A tennis ball robot needs the upper front cover of its body, with the opening that balls are fired through. Positions are x from the centre plane, y from the vertical centre axis (front is negative) and z from the floor, in mm.

- 67 mm balls leave on a straight line that passes 79 below a pivot at y −24, z 488, at 2 to 47 degrees above level; the 79 is measured square to that line.
- At 47 degrees the lower launch wheel's guard, 64.5 in radius about y −140, z 380, comes up to the opening from behind.
- Side shells overlap it with rims at x ±120. Their M4 screws enter at y/z −117/600, −160/507, −183/415 and −186/284, on both sides.
- A lower cover meets it at z 250 in front.
- A round deck, 131 in radius, stands behind its top edge.
- A camera with a 14 mm lens looks out at z 598, above the opening, on two screws at x ±12. A flat bezel, 28 wide and 68 high, is glued on round the lens.
- Outdoor use; returned balls will hit it.
- 2,000 a year.

The cover has to combine a curved face, a ball passage, a camera mount and eight screw points. Injection moulding in PC-ABS makes all of that in one piece, and the material is tough against ball hits. Sunlight makes plain PC-ABS brittle, so the cover needs a UV-stabilised grade. The wall is 3 mm.

The throat is about 140 mm wide at the lip and 120 mm at its inner end, against a 67 mm ball. It is tall enough for every firing angle, and it narrows inward, so the tool's core draws out forward. Its inner foot is squarer than a half circle, which gives the wheel guard's edges room in a lob.

The side flanges reach 30 mm under the side shells' rims and lean 0.55 degrees for draft. At the screws they thicken to 4.2 mm, enough for 4 mm long M4 inserts. Those holes are drilled in a jig after moulding, because they lie across the tool's opening direction. Two posts behind the lens hole carry the camera.

The part in CadQuery (millimetres):

```python
"""Front shell."""

import itertools
import math
import cadquery as cq

WALL = 3
CORNER_R = WALL / 2
SHUT_OFF = 3.5  # the lean of an opening's edge where the mould's halves shut on each other
SEAM_X, SEAM_GAP, LAP = 120, 0.1, 30  # the rim of the flanks (the side shells), and how far a middle shell, such as this one, laps under it
SEAM_FRONT = [(-83, 636), (-113, 622), (-139, 590), (-163, 540), (-184, 467), (-201, 394), (-208, 335), (-203, 293), (-184, 250), (-154, 198), (-119, 146), (-84, 95), (-60, 62)]
SIDE_DRAFT = 0.55
FRONT_WIDEST = -50
side_x = lambda y, widest: SEAM_X - SEAM_GAP - abs(y - widest) * math.tan(math.radians(SIDE_DRAFT))
FRONT_SCREWS = [(side_x(y, FRONT_WIDEST) + 0.3, y, z) for y, z in [(-117, 600), (-160, 507), (-183, 415), (-186, 284)]]
INSERT_D, INSERT_PAD = 5, 4.2
PAD_SECTION = [(-6.5, 2, -1), (1, 17, -1), (1, 17, 1), (-6.5, 2, 1)]  # depth, half width and side of an insert's pad
SPLIT_Y, SPLIT_Z = -202, 250  # front shell above, nose (the lower cover) below
FRONT_X, FRONT_FACE = 100, [(-45, 638), (-85, 636), (-122, 622), (-152, 590), (-175, 540), (-195, 467), (-212, 394), (-222, 335), (-219, 290), (-202, 250), (-180, 215)]
MOUTH = ((-225, 319), (-161, 651), 152)  # the throat's mouth: its lowest point, its highest, its width
THROAT = ((-214, 345), (-134, 562), 130)
GULLET = ((-209, 358), (-94, 508), 120)
CHIN_Y, LIP_W, LENS_Y, LENS_Z, LENS_TILT = -224, 6, -150, 598, 20
COLLAR_R = 131
BOWL_Z = 610
LENS_D = 14
CAMERA_Y = -132
CAMERA_HOLES = 12


def tan(angle):
    return math.tan(math.radians(angle))


def ruled(*wires):
    return cq.Solid.makeLoft(list(wires), True)


def polygon(points):
    return cq.Wire.makePolygon([cq.Vector(*p) for p in points], close=True)


def rail(x, points, pace):
    """The closed wire through an outline's points at x: a spline down the front, and straight lines round the back."""
    spots = [cq.Vector(x, *p) for p in points]
    front = cq.Edge.makeSpline(spots[:-2], parameters=pace)
    back = [cq.Edge.makeLine(a, b) for a, b in zip(spots[-3:], [*spots[-2:], spots[0]])]
    return cq.Wire.assembleEdges([front, *back])


def inset(points, d):
    """An outline moved inward by d. Its first point and its last three are corners."""
    flat = [cq.Vector(*p) for p in points]
    turn = math.copysign(1, sum(a.cross(b).z for a, b in zip(flat, flat[1:] + flat[:1])))
    out = []
    for i, p in enumerate(flat):
        a, b = (p - flat[i - 1]).normalized(), (flat[(i + 1) % len(flat)] - p).normalized()
        way = (a + b).normalized()
        corner = i == 0 or i >= len(flat) - 3
        q = p + cq.Vector(-way.y, way.x) * (turn * d / (max(way.dot(a), 0.5) if corner else 1))
        out.append((q.x, q.y))
    return out


def sides(d):
    """The room between a middle shell's two drafted sides, d under their faces."""
    corners = [(SEAM_X - SEAM_GAP - d + tan(SIDE_DRAFT) * run, FRONT_WIDEST + run) for run in (-320, 60)]
    return (
        cq.Workplane("XY", origin=(0, 0, -50))
        .polyline([*corners, *[(-a, b) for a, b in corners[::-1]]])
        .close()
        .extrude(800)
    )


def pads():
    """Thicker strips inside a middle shell's side flanges, which hold the flank screws' inserts."""
    strips = []
    for (x, y, z), s in itertools.product(FRONT_SCREWS, (-1, 1)):  # their sides slope, and leave no notch
        section = lambda run: polygon([(s * (x + dx - run * tan(SIDE_DRAFT)), y + 7 - run, z + up * (half + run * tan(0.6))) for dx, half, up in PAD_SECTION])
        strips.append(ruled(section(0), section(200)))
    return cq.Workplane(obj=cq.Compound.makeCompound(strips)).cut(sides(INSERT_PAD))


def lap_edge(top, bottom):
    """All that lies behind the edge of a middle shell's side flanges."""
    edge = [(y + LAP, z) for y, z in SEAM_FRONT]
    far = 120
    return (
        cq.Workplane("YZ", origin=(-200, 0, 0))
        .spline(edge)
        .lineTo(edge[-1][0], bottom)
        .lineTo(far, bottom)
        .lineTo(far, top)
        .lineTo(edge[0][0], top)
        .close()
        .extrude(400)
    )


def below_split(z, face_x, face_y, seam_y):
    """All that lies below the joint of nose and front shell. The joint is level where it shows, and leans away behind the face."""
    lean = 100 * tan(SHUT_OFF)
    line = lambda x, y: polygon([(x, y - 100, z - lean), (x, y + 100, z + lean), (x, y + 100, z - 200), (x, y - 100, z - 200)])
    half = [(face_x, face_y), (SEAM_X + 1, seam_y), (199, seam_y)]
    return ruled(*[line(-x, y) for x, y in half[::-1]], *[line(x, y) for x, y in half])


def throat_ring(ends, grow=0, back=0):
    """A slot round the throat; the gullet's has a fuller foot."""
    (y0, z0), (y1, z1), w = ends
    up = cq.Vector(0, y1 - y0, z1 - z0)
    plane = cq.Plane((0, (y0 + y1) / 2 + back, (z0 + z1) / 2), (1, 0, 0), cq.Vector(1, 0, 0).cross(up))
    r, s = w / 2 + grow, (up.Length - w) / 2
    ring = (
        cq.Workplane(plane)
        .moveTo(r, -s)
        .lineTo(r, s)
        .threePointArc((0, s + r), (-r, s))
        .lineTo(-r, -s)
    )
    if ends == GULLET:
        drop = -s - r * 16 / 15
        ring = ring.bezier([(-r, drop), (-r, drop), (r, drop), (r, drop), (r, -s)], includeCurrent=True)
    else:
        ring = ring.threePointArc((0, -s - r), (r, -s))
    return ring.close().val()


def front_skin(d):
    closed = lambda run: inset([*run, (0, 205), (0, 640)], d)
    face = closed(FRONT_FACE)
    edge = closed([(-45, 638), *SEAM_FRONT[:9], (-164, 215)])
    run = [0, *itertools.accumulate(math.dist(a, b) for a, b in zip(face[:-2], face[1:-2]))]
    pace = [s / run[-1] for s in run]  # both outlines are paced like the face
    face_x, edge_x = FRONT_X - 0.3 * d, SEAM_X + 1 - 0.3 * d
    body = ruled(*[rail(x, points, pace) for x, points in [(-edge_x, edge), (-face_x, face), (face_x, face), (edge_x, edge)]])

    (foot_y, foot_z), (top_y, top_z), w = MOUTH
    flare = [((foot_y + 12, foot_z - 30), (top_y + 22, top_z + 4), w + 34), ((foot_y + 60, foot_z - 32), (top_y + 70, top_z + 7), w + 42)]
    return (
        cq.Workplane(obj=body)
        .intersect(sides(d))
        .union(ruled(throat_ring(MOUTH, -0.4 * d, d), *[throat_ring(ends, -d, 0.4 * d) for ends in flare]))  # the lip and its hood
    )


def lens_slot(w, h, sink=0, back=0):
    """A slot's wire on the lens's tilted seat, sunk under it, and moved back along y."""
    lens = cq.Plane((0, LENS_Y, LENS_Z), (1, 0, 0), (0, -1, -tan(LENS_TILT)))
    seat = cq.Plane(lens.toWorldCoords((0, -20, -sink)), lens.xDir, lens.zDir)
    return cq.Workplane(seat).slot2D(h, w, 90).val().moved(cq.Location((0, back, 0)))


# Outer form
outer = (
    front_skin(0)
    .cut(ruled(throat_ring(MOUTH, 0.5 - LIP_W, -2), throat_ring(MOUTH, -LIP_W - 0.5, 2), throat_ring(THROAT), throat_ring(GULLET), throat_ring(GULLET, -1, 6)))
    .union(ruled(lens_slot(30, 70), lens_slot(32, 73, back=12.5)))  # seat of the lens bezel
    .cut(cq.Workplane("XZ", origin=(0, LENS_Y + 20, LENS_Z)).circle((LENS_D + 0.2) / 2).extrude(40))
    .cut(cq.Workplane("XY", origin=(-80, -240, 300)).box(160, CHIN_Y + 240, 60, centered=False))
)

# Inner form
inner = (
    front_skin(WALL)
    .cut(pads())
    .union(lap_edge(800, 0))
    .cut(ruled(throat_ring(MOUTH, WALL - LIP_W, -2), throat_ring(MOUTH, WALL - LIP_W - 0.5, 2 + 0.6 * WALL), throat_ring(THROAT, 0.8 * WALL, 0.7 * WALL), throat_ring(GULLET, WALL, 0.4 * WALL)))  # the throat's wall
    .union(ruled(lens_slot(24, 62, sink=WALL), lens_slot(26, 65, sink=WALL, back=18)))
)
for x in (-CAMERA_HOLES, CAMERA_HOLES):
    inner = inner.cut(cq.Solid.makeCone(5.5 / 2, 5.5 / 2 + 22 * tan(1), 22, cq.Vector(x, CAMERA_Y, LENS_Z), cq.Vector(0, -1, 0)))
collar_r = COLLAR_R + 1.5
inner = (
    inner
    .union(
        cq.Workplane("XZ", origin=(0, CAMERA_Y + 1, LENS_Z))
        .pushPoints([(-CAMERA_HOLES, 0), (CAMERA_HOLES, 0)])
        .circle(1.8 / 2)
        .extrude(8)
    )
    .union(cq.Solid.makeCone(collar_r, collar_r - 100 * tan(0.5), 100, cq.Vector(0, 0, BOWL_Z - 4), cq.Vector(0, 0, 1)))  # round the deck
    .union(below_split(SPLIT_Z + 0.2, FRONT_X + 0.5, SPLIT_Y, SEAM_FRONT[8][0]))
)

# The edges in which both side flanges meet the face
edges = inner.edges().vals()
spots = [cq.Vertex.makeVertex(s * (SEAM_X - WALL), *SEAM_FRONT[k]) for k in (0, 3, 4, 6) for s in (-1, 1)]
flange_roots = [min(edges, key=lambda edge: edge.distance(spot)) for spot in spots]
inner = inner.newObject(flange_roots).fillet(CORNER_R)

# A moulded shell is its outer form less its inner form, and less the holes that are drilled afterwards
result = outer.cut(inner)
for x, y, z in FRONT_SCREWS:
    for s in (-1, 1):
        result = result.cut(cq.Workplane("YZ", origin=(s * (x + 1), y, z)).circle(INSERT_D / 2).extrude(-s * 7))
```
